It closes the hub at each pole of a drone's rolling cage, and takes knocks from walls there.

- The hub is 52 mm across. Its outer face, the datum, is level with the bearing's end and with the sheets in its six pockets.
- Bearing: the outer ring is 11 mm across outside and 7.3 mm inside, and must be held endwise. The inner ring, with a 7 mm washer and a screw head, stands still and must not be touched.
- Threads in the hub: six M2 at radius 10.5 mm, over the pockets, and six M3 at radius 21 mm, midway between them.
- Sprung strips in the pockets press outward, with up to 90 N each near radius 13.5 mm, for good.
- A knock puts 350 N on the outer ring.
- Anything added here lengthens the drone, so keep it thin.
- 80 a year.

A thin flat disc that is loaded for good rules out plastic, which would creep and let the strips lift. I take 7075-T6 sheet, 1.21 mm thick, laser-cut, tumbled and anodised black.

The knock sets the alloy. Shared by the six inner screws, it is 58 N each, on an arm of 5.5 mm to the bearing's ring. Put wholly on the narrow strip at the ring, that is 320/1.27 = 250 MPa. This is half of what 7075-T6 stands, but would leave 6061 almost no margin.

The disc is 52 mm across, like the hub, so that it roofs the pockets to their mouths. Its 9 mm bore covers the outer ring by 1 mm all round, and clears the washer by as much. The six 2.4 mm holes lie only 3 mm from where the strips press, and six 3.4 mm holes hold the rim down between the pockets.

The part in CadQuery (millimetres):

```python
"""Pole retainer. Roofs the hub's pockets against the spring of the strips in them, and holds the bearing's outer ring against a knock on the pole."""

import cadquery as cq

LEAVES = 6
TIP_SCREW_R, CAP_SCREW_R = 10.5, 21  # over each pocket, and midway between the pockets
M2_CLEAR, M3_CLEAR = 2.4, 3.4
HUB_D = 52
RETAINER_T, RETAINER_BORE = 1.21, 9
LEAF_STEP = 360 / LEAVES

result = (
    cq.Workplane("XY")
    .circle(HUB_D / 2)
    .circle(RETAINER_BORE / 2)
    .polarArray(TIP_SCREW_R, 0, 360, LEAVES)
    .circle(M2_CLEAR / 2)
    .polarArray(CAP_SCREW_R, LEAF_STEP / 2, 360, LEAVES)
    .circle(M3_CLEAR / 2)
    .extrude(RETAINER_T)
)
```
